Between the two arms of a blade clamp runs a beam that carries the pressure pad. Design the beam.

The arms' inner faces are 1,160 mm apart, and each arm is a 15 mm steel plate. Seen from the beam's end, with its axis as datum and one direction square to the pad, each arm has a 17.5 mm hole on the axis and a reamed 12 mm hole at (-15, -15) mm. The joint must not turn, or the pad would tip against the blade. The pad's steel back, 1,080 mm long, is welded along the beam.

In normal use the pad presses with 10 kN, spread over its length; with the jack screws run fully home it is 17 kN. Bending of a few millimetres does no harm, since the pad is soft. Rain and coastal air. 12 a year.

A solid square bar is the simplest beam with flat faces for the pad's weld and enough metal in its ends for threads. A tube would need plugs welded in. So it is S355 square bar, 50 mm, sawn to 1,160 mm.

Left bare, it would rust in rain and coastal air. So it is hot-dip galvanised once the pad's steel back is welded on. The back covers 50 x 1,080 mm of the bar, and air or water shut in between them could burst the weld in the zinc bath. So the weld runs only along the bar, and the two ends of the lap stay open for the dip and are sealed after it. The M16 holes are tapped and the dowel holes reamed after the dip. Screws and dowels go in with thread locker, which seals the bare steel; grease could creep between bar and arm, where the joint needs its friction.

Taken as simply supported, 17 kN spread along it gives 17 x 1.16 / 8 = 2.5 kN m. The section modulus is 50³ / 6 = 20,800 mm³, so the stress is 118 MPa. The middle bends by about 3 mm.

Each end has three holes:

- M16 on the axis, 34 mm deep, for the screw that clamps the arm;
- two reamed 12 mm holes, at (-15, -15) and (15, 15), 17 mm deep. In each, a hardened 30 mm dowel sits half in the arm and half in the bar. The two dowels stop rotation.

The dowel holes keep 4 mm of steel to the bar's faces, and those of one end lie in line with those of the other. One dowel at each end isn't enough. The M16 screw has 0.75 mm of play all round in the arm's 17.5 mm hole, 21 mm from the dowel, so with one dowel each arm can turn 2° either way until its screw is tight. After that, only the screw's grip holds it. A screw of class 10.9, tightened to 100 kN, then grips with 15 kN at a friction of 0.15. About the dowel, that holds 15 x 21.2 = 318 N m. The pad puts 8.5 kN on each end, which turns the joint with 8.5 x 15 = 128 N m if it pushes through the bar's axis. The grip is enough for a push up to 22 mm off the axis. But the pad's back reaches about 100 mm to either side of the axis, and on a curved blade the pad can press that far off. This turns the joint with 8.5 x 115 = 978 N m, three times what the grip holds.

So each end has the second dowel. The two stand 42.4 mm apart and take 8.5 x 100 / 42.4 = 20 kN each, while the screw's grip carries the push itself. That is 177 MPa of shear in the dowels, which are therefore hardened, and 111 MPa on the walls of their holes.

The arms' designer is asked for the second hole, 12 mm at (15, 15). It is drilled and reamed through arm and bar together, with the first dowel in, the two arms lined up and the screws tight, so that both dowels fit. Each arm and its end of the bar are then marked as a pair.

The model, in CadQuery:

```python
"""Pad bar."""

import math
import cadquery as cq

DOWEL = (12, 30)
FRAME_D = 1100
CRADLE_HALF, CRADLE_T, PAD_PLATE_T = FRAME_D / 2, 15, 15
PAD_BAR = 50
BAR_DEPTH, BAR_DOWELS_AT = 34, [(-15, -15), (15, 15)]  # the second is reamed together with the arm
JAW_COLLAR = (60, 15)


def blind_holes(points, d, face, depth):
    """Blind holes, tapped or reamed, that end in the drill's point; a negative depth goes down."""
    tip = depth + math.copysign(0.3 * d, depth)
    hole = (
        cq.Workplane("XZ")
        .polyline([(d / 2, 0), (d / 2, depth), (0, tip), (0, 0)])
        .close()
        .revolve(360, (0, 0), (0, 1))
        .val()
    )
    return (
        cq.Workplane("XY", origin=(0, 0, face))
        .pushPoints(points)
        .eachpoint(lambda loc: hole.moved(loc))
    )


JAW_Y = CRADLE_HALF + CRADLE_T + JAW_COLLAR[1]
PAD_BAR_L, BAR_DOWEL_DEPTH = 2 * JAW_Y, DOWEL[1] - PAD_PLATE_T + 2

# hot-dip galvanised with the pad's back welded on; tapped and reamed after the dip
result = cq.Workplane("XY").box(PAD_BAR, PAD_BAR, PAD_BAR_L, centered=(True, True, False))
for z, way in ((0, 1), (PAD_BAR_L, -1)):
    result = result.cut(blind_holes([(0, 0)], 16, z, way * BAR_DEPTH))
    result = result.cut(blind_holes(BAR_DOWELS_AT, DOWEL[0], z, way * BAR_DOWEL_DEPTH))
```
